The seat of a small display chair carries a 1.2 kg clockwork figure and ties the chair's legs and back together. 60 a year, indoors.

Datum: seat top, on the centre line, at the front face of the recess in the figure's clothes. x is sideways, y rearward.

- The clothes hang over front and sides; their recess is 151 mm wide with corners of R14.
- Four back uprights stand vertically at x ±21 and ±64, y 132.5. Their tenons are 7.9 mm across and 9 mm long.
- Four legs have the same tenons. Their axes meet the top plane at (±61.6, 27) and (±48.1, 129). Per 152 mm of rise, the front legs lean 15 mm inward and 49 mm back, the rear ones 21 mm inward and 6 mm forward.
- Two 3.5 mm wood screws rise into the figure at (−26, 53.5) and (16, 53.5); their heads must not stand out below.
- A sideways knock of 7 N acts 280 mm above the seat.

Eight glued tenons and two screws meet in one board, so I take beech, which holds a small tenon well, and rout it from a planed board 14 mm thick.

The outline is 150 × 146 mm with R14 corners. That leaves 0.5 mm to the clothes at front and sides, and 10 mm of wood behind the uprights' sockets. The grain must run from side to side: across the grain beech swells about 0.3% for each 1% of moisture it takes up, so a width of 150 mm would fill the gaps at both sides after about 2%. Toward the front only the 53 mm ahead of the screws counts, which is 0.3 mm at 2%.

Sockets are 8 mm across. Those for the uprights go 10 mm down from the top, and those for the legs 9 mm up from below. Together that is more than the board's thickness, so they could not stand in line. The nearest pair is 14 mm apart, which leaves about 6 mm of wood between them. The leg sockets follow the legs' slant and are drilled in a jig.

The screw holes are 3.8 mm, countersunk to 7 mm from below. Both faces are rounded at R4 along the edge, where the clothes lie over it.

CAD program (OpenSCAD, mm):

```openscad
// Seat. The brief's datum lies at (0, 13.5, 188) here; the axes run the same way, z up.

$fn = 96;
eps = 0.01;

BASE_H = 22;
SEAT_W = 150;
SEAT_FRONT = 14;
SEAT_BACK = 160;
SEAT_Z = 188;
SEAT_T = 14;
SEAT_CORNER = 14;
SEAT_ROUND = 4;
TENON_D = 8;
TENON_L = 9;
FRONT_LEG = [[78, -13, BASE_H], [63, 36, SEAT_Z - SEAT_T]];  // foot and top of the left leg
REAR_LEG = [[71, 149, BASE_H], [50, 143, SEAT_Z - SEAT_T]];
SEAT_SCREW_HOLE = [3.8, 7];
BACK_Y = 146;
POST_X = 64;
SPINDLE_X = 21;
SEAT_SCREWS = [[-26, 67], [16, 67]];

BACK_XS = [-POST_X, -SPINDLE_X, SPINDLE_X, POST_X];

// One corner of the seat, rounded over at top and bottom.
module seat_corner() {
    rotate_extrude()
        hull() {
            square([SEAT_CORNER - SEAT_ROUND, SEAT_T]);
            for (y = [SEAT_ROUND, SEAT_T - SEAT_ROUND])
                translate([SEAT_CORNER - SEAT_ROUND, y])
                    circle(SEAT_ROUND);
        }
}

module seat_blank() {
    hull()
        for (x = [-SEAT_W / 2 + SEAT_CORNER, SEAT_W / 2 - SEAT_CORNER],
             y = [SEAT_FRONT + SEAT_CORNER, SEAT_BACK - SEAT_CORNER])
            translate([x, y, SEAT_Z - SEAT_T])
                seat_corner();
}

// A socket in the underside, in line with the leg that it takes.
module leg_socket(ends) {
    way = ends[1] - ends[0];
    translate(ends[1])
        rotate([0, acos(way[2] / norm(way)), atan2(way[1], way[0])])
            translate([0, 0, -TENON_D / 2])
                cylinder(d = TENON_D, h = TENON_L + TENON_D / 2);
}

// A screw hole up through the seat, countersunk at 90 degrees from below.
module screw_hole() {
    r = SEAT_SCREW_HOLE[0] / 2;
    sink_r = SEAT_SCREW_HOLE[1] / 2;
    translate([0, 0, -eps]) {
        cylinder(r = r, h = SEAT_T + 2 * eps);
        cylinder(r1 = sink_r + eps, r2 = r, h = sink_r - r + eps);
    }
}

difference() {
    seat_blank();

    for (x = BACK_XS)
        translate([x, BACK_Y, SEAT_Z - TENON_L - 1])
            cylinder(d = TENON_D, h = TENON_L + 1 + eps);

    for (ends = [FRONT_LEG, REAR_LEG], hand = [0, 1])
        mirror([hand, 0, 0])
            leg_socket(ends);

    for (p = SEAT_SCREWS)
        translate([p[0], p[1], SEAT_Z - SEAT_T])
            screw_hole();
}
```
